The flight board of a small quadcopter carries a motion sensor, and four motors buzz at about 430 Hz in a hover. Something soft has to sit between board and frame.

- The board weighs 3 g and has four 3.2 mm holes.
- A plastic spigot, 2.9 mm thick, passes each hole from a 4.6 mm shoulder.
- Between shoulder and board there is 1.2 mm. Between the board and a 5 mm washer above it there is another 1.2 mm.
- The board must not rattle or touch hard plastic above or below.
- It stays under pressure for years, beside warm electronics.
- Eight to a craft, 400,000 a year, fitted by hand.

The gap is fixed at 1.2 mm, so the free choice is how much thicker the ring starts. At 1.5 mm it is squeezed by a fifth, which keeps the board from rattling and takes up moulding tolerance.

Silicone keeps its spring under lasting pressure and warmth. The ring is 5 mm across, to match the washer, with a 2.9 mm bore that locates on the spigot. It is the same above and below the board, so one multi-cavity press mould serves all eight.

It does not isolate everything. With silicone of 2 MPa each ring gives 2 × 13 / 1.2 = 22 N/mm. Eight of them under 3 g resonate near 1.2 kHz. Only buzz above 1.41 × 1.2 = 1.7 kHz is softened. The 430 Hz tone passes, about a seventh stronger, its second harmonic is doubled, and the third, at 1290 Hz, falls close to the resonance. All three are left to the sensor's filter. A softer grade is worth a test, but it must be very soft: to soften 430 Hz the resonance has to lie below 430 / 1.41 = 305 Hz, which takes silicone under 2 × (305 / 1200)² = 0.13 MPa. At about 0.25 MPa the resonance would sit on the tone itself.

The model, in build123d:

```python
"""Board pad."""

from build123d import *

ON_BASE = (Align.CENTER, Align.CENTER, Align.MIN)
SPIGOT_D = 2.9
PAD_D = 5
PAD_T = 1.5

# Soft ring that holds the board clear of hard plastic, and softens only the buzz above 1.7 kHz
with BuildPart() as pad:
    Cylinder(PAD_D / 2, PAD_T, align=ON_BASE)
    Hole(SPIGOT_D / 2)

result = pad.part
```
